- One of the cross members under a wheelchair ramp's treads.
- Spans 800 mm between two aluminium side cheeks, each 4 mm thick, and is joined to them for good.
- On the ramp's top bar, an aluminium guard plate 548 mm wide is also welded to the uphill side, about the bar's middle.
- Tread plates, 5 mm thick, lie on its upper face. M6 screws come through them on a line across the ramp, at the middle and 370 mm to each side.
- That line runs 8 mm off the bar's own middle.
- Load: a wheelchair with its patient, 170 kg, taken as 1,670 N at mid-span.
- Room: up to 45 mm deep under the plates, at the ramp's low end.
- The ramp is carried in by hand, and wet wheels run over it.
- 240 a year.

Taken as simply supported, the bar sees 1,670 × 800 / 4 = 334 N m. Square tube of 40 mm with 3 mm walls and rounded corners has a modulus of about 4,700 mm³, which gives 71 MPa; the middle screw hole raises that to about 85 MPa. The sag is under 3 mm.

Aluminium 6061-T6 keeps the ramp light enough to carry and welds to the aluminium cheeks. Welding softens the ends, but bending is smallest there. On the top bar the guard's weld softens mid-span too: the yield there falls to about 110 MPa, which is still 1.3 times the 85 MPa.

A 3 mm wall is too thin for a good M6 thread, so three 9 mm holes in the upper wall take blind rivet nuts. They stand 8 mm off the middle, on the plates' screw line. The bar is sawn square at 800 mm and drilled from one side only, so a simple stop on the drill makes all 240 alike.

The part in OpenSCAD (millimetres):

```openscad
// Ramp bar, along Z; the origin is in its middle, and its upper face looks toward +Y.

$fn = 96;
eps = 0.01;

RIVET_HOLE = 9;
STUD_X = 370;
TREAD_W = 800;
TOE_XS = [STUD_X, 0, -STUD_X];
TREAD_HOLE_YS = [-248, 12];
RAMP_TUBE = 40;
WALL = 3;

module rounded_square(size, r) {
    offset(r = r) offset(delta = -r) square(size, center = true);
}

module box_section(size, wall) {
    difference() {
        rounded_square(size, 2 * wall);
        rounded_square(size - 2 * wall, wall);
    }
}

// A hole from each point toward -Y.
module drill(d, depth, points) {
    for (p = points)
        translate(p) rotate([90, 0, 0])
            translate([0, 0, -eps]) cylinder(d = d, h = depth + 2 * eps);
}

RAMP_BAR_HOLES = [for (x = TOE_XS) [RAMP_TUBE / 2 - TREAD_HOLE_YS[1], RAMP_TUBE / 2, x]];

difference() {
    linear_extrude(height = TREAD_W, center = true) box_section(RAMP_TUBE, WALL);
    drill(RIVET_HOLE, WALL, RAMP_BAR_HOLES);
}
```
